A door swings 90° anticlockwise about a 25 mm post and carries two film rollers. One arm is needed at the bottom and one at the top. Plan positions (x, y) are from the post, door shut:

- bush on the post, 28 mm outside; between the arms a steel tube, 35 mm outside, surrounds the post and joins them
- roller axles with M6 end threads at (241.6, -169.2) and (139.4, -117.0)
- sheet guard between the arms, along (25, 0), (195, 0), (278, -83), (278, -135)
- index plunger M16 x 1.5 at (275, -15), top only
- 8 mm stop pins at the top: (127.8, -130.8) for shut, (20.4, -29.7) for open.

Fixed rollers, 70 mm across, stand at (208, -117) and (90, -65); the second axle's 32 mm roller swings in between them. From guard to top plate there is 11 mm, including 4.5 mm of flange and washer.

The film pushes that roller with 200 N per arm toward +y. 500 a year.

The hard part is getting the middle roller in between two fixed ones. Seen from the post, the gap between them lies from 146 to 203.6 mm radius. The arm therefore has a finger curved about the post at 182 mm radius and 28 mm wide. It sweeps from 168 to 196 mm and stays inside the gap at every door angle.

The rest follows the guard, 28 mm wide, out to the other roller, with a branch for the plunger. The finger's round tip meets the stop pin when shut; a short tail behind the hub meets the other at 90°.

It is laser cut from 6 mm S235, which fits the 6.5 mm left under the top plate. At the finger's root, 200 N x 42 mm = 8.4 N m gives 11 MPa.

Top and bottom arms are the same piece, so the lower one has a spare plunger hole. Both are welded to the guard and the tube, and the 28 mm bush seats are reamed afterwards, in line.

The model, in build123d:

```python
"""Door arm. It follows the guard to the entry roller; a curved finger swings the middle roller in between the stretch rollers."""

import math
from build123d import *

Z = Vector(0, 0, 1)
UP = (Align.CENTER, Align.CENTER, Align.MIN)
CLEAR = {3: 3.4, 4: 4.5, 5: 5.5, 6: 6.6, 8: 9, 10: 11, 12: 13}
FRAME_POST_D = 25
DOOR_PATH = [(25, 0), (195, 0), (278, -83), (278, -135)]
DOOR_ARM_T = 6
DOOR_ARM_W = 28
DOOR_HUB = 50
DOOR_TAIL = (34, 195)
DOOR_BUSH_WALL = 1.5
DOOR_ROLLERS = [(295, -35), (182, -40)]  # radius and angle of the entry and the middle roller
DOOR_LATCH = (275, -15)
DOOR_STOP_D = 8
LATCH_D = 16


def sin(angle):
    return math.sin(math.radians(angle))


def cos(angle):
    return math.cos(math.radians(angle))


def polar(r, angle, about=(0, 0)):
    return about[0] + r * cos(angle), about[1] + r * sin(angle)


def aim(at, way, across=None):
    """The place at that point whose z axis points that way."""
    return Location(Plane(at, x_dir=across, z_dir=way))


def bore(spots, way, d, depth):
    """Cuts a round hole from each spot."""
    with Locations(*(aim(at, way) for at in spots)):
        Cylinder(d / 2, depth, align=UP, mode=Mode.SUBTRACT)


def through(spots, d):
    """Cuts holes through a flat piece that lies on z = 0."""
    bore([(*tuple(at)[:2], -1) for at in spots], Z, d, 120)


def link(a, b, width):
    """Adds a bar with round ends between two points of a sketch."""
    way = Vector(b) - Vector(a)
    with Locations(Vector(a) + way / 2):
        SlotCenterToCenter(way.length, width, rotation=math.degrees(math.atan2(way.Y, way.X)))


entry, middle = (polar(*roller) for roller in DOOR_ROLLERS)
spine = [(0, 0), *DOOR_PATH[1:], entry]
with BuildPart() as arm:
    with BuildSketch():
        Circle(DOOR_HUB / 2)
        for a, b in (*zip(spine, spine[1:]), (DOOR_PATH[1], DOOR_LATCH)):
            link(a, b, DOOR_ARM_W)
        link((0, 0), polar(*DOOR_TAIL), 2 * DOOR_STOP_D)
        with BuildLine(mode=Mode.PRIVATE) as finger:
            CenterArc((0, 0), DOOR_ROLLERS[1][0], -2, DOOR_ROLLERS[1][1] + 2)
        SlotArc(finger.edge(), DOOR_ARM_W)
    extrude(amount=DOOR_ARM_T)
    through([(0, 0)], FRAME_POST_D + 2 * DOOR_BUSH_WALL)
    through([entry, middle], CLEAR[6])
    through([DOOR_LATCH], LATCH_D)  # M16 x 1.5

result = arm.part
```
